- A drone's arm beam, from a plug-in root fitting to a motor plate. It also houses the motor's three 2.8 mm leads.
- Datum: the coupling's face; distances run outward.
- Root fitting: bonds round the beam in 27.1 mm bores, from −2.5 to 2 mm and from 38.5 to 42.5 mm. Four M3 screws at 17.5 mm, 45° from the top, pin it with their tips.
- Motor plate: a round tenon, 25.5 mm across and 19 mm long, bonds inside the outer end. Its shoulder stops at 228.5 mm. One 2.2 mm screw pins it from below at 224 mm.
- Motor axis at 259.5 mm: 25 N upward in flight, 75 N proof.
- Under 25 N the beam should bend less than 0.5 mm at the motor.
- The motor must be set upright in a jig before the glue cures.
- Outdoors; as light as possible; 1,800 a year.

Bending stiffness for little mass asks for a wide, thin tube, and the two bonded neighbours leave room for one 26.9 mm across with a 0.6 mm wall. Drawn 7075-T6 comes in that form, so the piece is a sawn length of 231 mm, drilled, and painted with its bond faces masked. It weighs about 32 g.

The highest bending is where the root fitting ends: 75 × 217 / 319 mm³ = 51 MPa, far below yield. At 25 N the free length bends 25 × 217³ / (3 × 71,700 × 4,290) = 0.28 mm.

The four holes for the M3 tips are 3.2 mm, and the one for the 2.2 mm screw is 2.3 mm. That play lets the bonding jig turn the motor upright before the screws are tightened. Both ends are drilled in one jig, so the play has only small errors to take up. The 25.7 mm bore passes the leads with room to spare.

The part in build123d (millimetres):

```python
"""Arm."""

import functools
from build123d import *

MOTOR_R = 500
ROOT_D = 41
TUBE_D, TUBE_WALL = 26.9, 0.6
PIN_HOLE = 3.2  # where the tips of the root fitting's M3 screws pin the tube
APRON_FACE = 31
POD_SCREW_AT = 35.5
POD_SCREW_HOLE = 2.3
JOINT_R = 240.5
COLLAR_W = 9
THREAD_L = 5
SCREW_RING, SCREW_ANGLES = 18, (45, 135, 225, 315)  # distance outward from the middle of the threaded collar that closes the coupling, and angles from the top
COLLAR_MID = COLLAR_W / 2 - THREAD_L
TUBE_START = -2.5
ALONG_ARM = Location(Plane(origin=(0, 0, 0), x_dir=(0, 0, 1), z_dir=(1, 0, 0)))
SLEEVE_SCREWS = [Rot(Z=angle) * Pos(ROOT_D / 2, 0, 0) * Rot(Y=90) for angle in SCREW_ANGLES]
POD_SCREW = Pos(-POD_SCREW_AT, 0, -TUBE_D / 2) * Rot(X=180)
HANGING = (Align.CENTER, Align.CENTER, Align.MAX)
SPIGOT_HOLES = [Pos(0, 0, COLLAR_MID + SCREW_RING) * screw for screw in SLEEVE_SCREWS]
TUBE_END = MOTOR_R - APRON_FACE - JOINT_R
TUBE_HOLE = ALONG_ARM.inverse() * Pos(MOTOR_R - JOINT_R, 0, 0) * POD_SCREW


@functools.cache
def make_arm():
    """z runs outward from the coupling's face, and x points up. The holes at both ends are drilled in one jig, so that their play is enough for the bonding jig to set the motor upright."""
    with BuildPart() as arm:
        with BuildSketch(Plane.XY.offset(TUBE_START)):
            Circle(TUBE_D / 2)
            Circle(TUBE_D / 2 - TUBE_WALL, mode=Mode.SUBTRACT)
        extrude(amount=TUBE_END - TUBE_START)
        with Locations(SPIGOT_HOLES):
            Cylinder(PIN_HOLE / 2, ROOT_D / 4, align=HANGING, mode=Mode.SUBTRACT)
        with Locations(TUBE_HOLE):
            Cylinder(POD_SCREW_HOLE / 2, 4 * TUBE_WALL, mode=Mode.SUBTRACT)
    return arm.part


result = make_arm()
```
